Inside a wheel actuator, one piece holds the motor and the front ends of three gear shafts. 100 a year.

Origin: output axis, y towards the motor; z = 0 is the motor's mounting face, gears below.

- Motor at (−14.83, 44.56): 6 mm pilot, two M2 screws 6 mm either side in x. A 5 mm magnet on its shaft turns in the pilot hole and reaches z = 4.5.
- Shafts: bearing 7 x 3 at (−2.45, 35.23); bearing 9 x 4 at (11.13, 45.46); bush of 9 mm at (18.02, 28.83), 3 mm deep, taking 250 N and 750 N in a blow. Bearings end at z = 3.
- Housing ledges at z = 4: M2.5 screws at (±29, 36) and (±19, 58), 2.5 mm dowels at (±29.5, 30).
- A spring, 54 mm across, turns at the origin at the same height.
- Two plugs near (±6.5, 57) must stay reachable from below.

Half-width is limited to 33.5 mm at y = 22, 32.5 at y = 41 and 23 beyond y = 52; y ends at 62. In between, the housing's screw bosses, 6 mm across at (±30.3, 48), reach in from the walls.

The shafts must keep the same centres here as at their other ends, and the motor its 15.5 mm from the first shaft, so pilot, bearing seats and dowel holes are milled in one set-up in 6061 plate. The ledges fix the thickness at 4 mm.

Seats are 3 mm deep, open from the gear side. A narrower hole, 2 mm smaller than the bearing, goes on through, which leaves a 1 mm shoulder for the bearing and lets the shaft's end run free. The 4 mm wide bearing stands 1 mm proud below. The bush sees its 750 N sideways, and the 3 mm seat spreads it: 750 / (9 × 3) = 28 MPa.

The outline is an arch. Its round edge clears the spring by 0.8 mm, and still leaves 1.7 mm of wall at the bush. At the top, a notch 31 mm wide from y = 52 leaves the plugs open. Two legs beside it reach the outer screws. The motor's screws are countersunk, so the upper face stays flat.

The part in build123d (millimetres):

```python
"""Gear plate."""

import math
from build123d import *

CLEAR = {2: 2.2, 2.5: 2.7, 3: 3.4, 5: 5.5, 6: 6.6}  # clearance holes by thread
SINK = {2: 4.5, 5: 11.2}  # countersinks by thread
DOWEL_D = 2.5
LEAD_IN = 0.3
STAGES = ((0.5, 12, 50), (0.5, 12, 56), (0.6, 15, 45), (0.8, 15, 70))  # module, teeth of the pinion, teeth of the gear
MESH_ANGLES = (143, 217, 112.5, 58)  # direction from each gear to its pinion
SHAFTS = {1: ("683", 3.8, 4.5), 2: ("684", 5, 6), 3: ("bush", 6.5, 7)}  # bearing, shank, seat of the gear
BALL_BEARINGS = {"683": (3, 7, 3, 4.3), "684": (4, 9, 4, 5.6)}  # bore, outside, width, inner ring
BUSH, BUSH_FLANGE = (5, 9, 5), (13, 2)  # sintered; 260 N and 10 MPa at the peak torque, 30 MPa when a blow makes the tyre slip at 21 N m
BEARING_PRESS = 0.01
DOWEL_SLIP = 0.02
PLATE_T = 4
PLATE_SEAT = 3
PLATE_SCREWS, PLATE_DOWELS = [(s * x, y) for x, y in ((29, 36), (19, 58)) for s in (-1, 1)], ((-29.5, 30), (29.5, 30))
MOTOR_PILOT = 6
MOTOR_SCREWS = ((-6, 0), (6, 0))
SPRING_OD = 54
UP = (Align.CENTER, Align.CENTER, Align.MIN)


def polar(r, angle, about=(0, 0)):
    return about[0] + r * math.cos(math.radians(angle)), about[1] + r * math.sin(math.radians(angle))


def shaft_centres():
    """Motor, first, second and third shaft, and the output."""
    centres = [(0, 0)]
    for (module, pinion, gear), angle in zip(STAGES[::-1], MESH_ANGLES[::-1]):
        centres.insert(0, polar(module * (pinion + gear) / 2, angle, centres[0]))
    return centres


CENTRES = shaft_centres()
MOTOR_HOLES = [(CENTRES[0][0] + x, CENTRES[0][1] + y) for x, y in MOTOR_SCREWS]


def both_sides(half):
    """An outline from its right half, mirrored about the y axis."""
    return [*half, *((-x, y) for x, y in reversed(half))]


def sketch_of(points, radius=0):
    with BuildSketch() as sketch:
        with BuildLine():
            Polyline(*points, close=True)
        make_face()
        if radius:
            fillet(sketch.vertices(), radius)
    return sketch.sketch


def discs(points, d, z=0):
    with BuildSketch() as sketch:
        with Locations(*points):
            Circle(d / 2)
    return Plane.XY.offset(z) * sketch.sketch


def bearing_seats():
    """(centre, bore, length of the bearing less any flange, relief behind the shaft's end) for each gear shaft; the bores are N7."""
    sizes = {name: size[1:3] for name, size in BALL_BEARINGS.items()} | {"bush": (BUSH[1], BUSH[2] - BUSH_FLANGE[1])}
    return [(CENTRES[k], outside - BEARING_PRESS, depth, outside - 2) for k, (name, _, _) in SHAFTS.items() for outside, depth in [sizes[name]]]


with BuildPart() as plate:
    with BuildSketch() as plan:
        add(sketch_of(both_sides([(32.5, 22), (31.8, 41), (24.5, 42.5), (22, 49), (22, 61.5), (15.5, 61.5), (15.5, 52)])))
        Circle(SPRING_OD / 2 + 0.8, mode=Mode.SUBTRACT)
        fillet(plan.vertices(), 2.5)
    extrude(amount=PLATE_T, dir=(0, 0, 1))
    for centre, outside, _, relief in bearing_seats():
        with Locations(centre):
            Cylinder(outside / 2, PLATE_SEAT, align=UP, mode=Mode.SUBTRACT)
            Cylinder(relief / 2, PLATE_T, align=UP, mode=Mode.SUBTRACT)
            Cone(outside / 2 + LEAD_IN, outside / 2, LEAD_IN, align=UP, mode=Mode.SUBTRACT)
    extrude(discs(PLATE_SCREWS, CLEAR[2.5]), PLATE_T, mode=Mode.SUBTRACT)
    extrude(discs(PLATE_DOWELS, DOWEL_D + DOWEL_SLIP), PLATE_T, mode=Mode.SUBTRACT)
    extrude(discs(CENTRES[:1], MOTOR_PILOT), PLATE_T, mode=Mode.SUBTRACT)
    with Locations(*((x, y, PLATE_T) for x, y in MOTOR_HOLES)):
        CounterSinkHole(CLEAR[2] / 2, SINK[2] / 2, counter_sink_angle=90)

result = plate.part
```
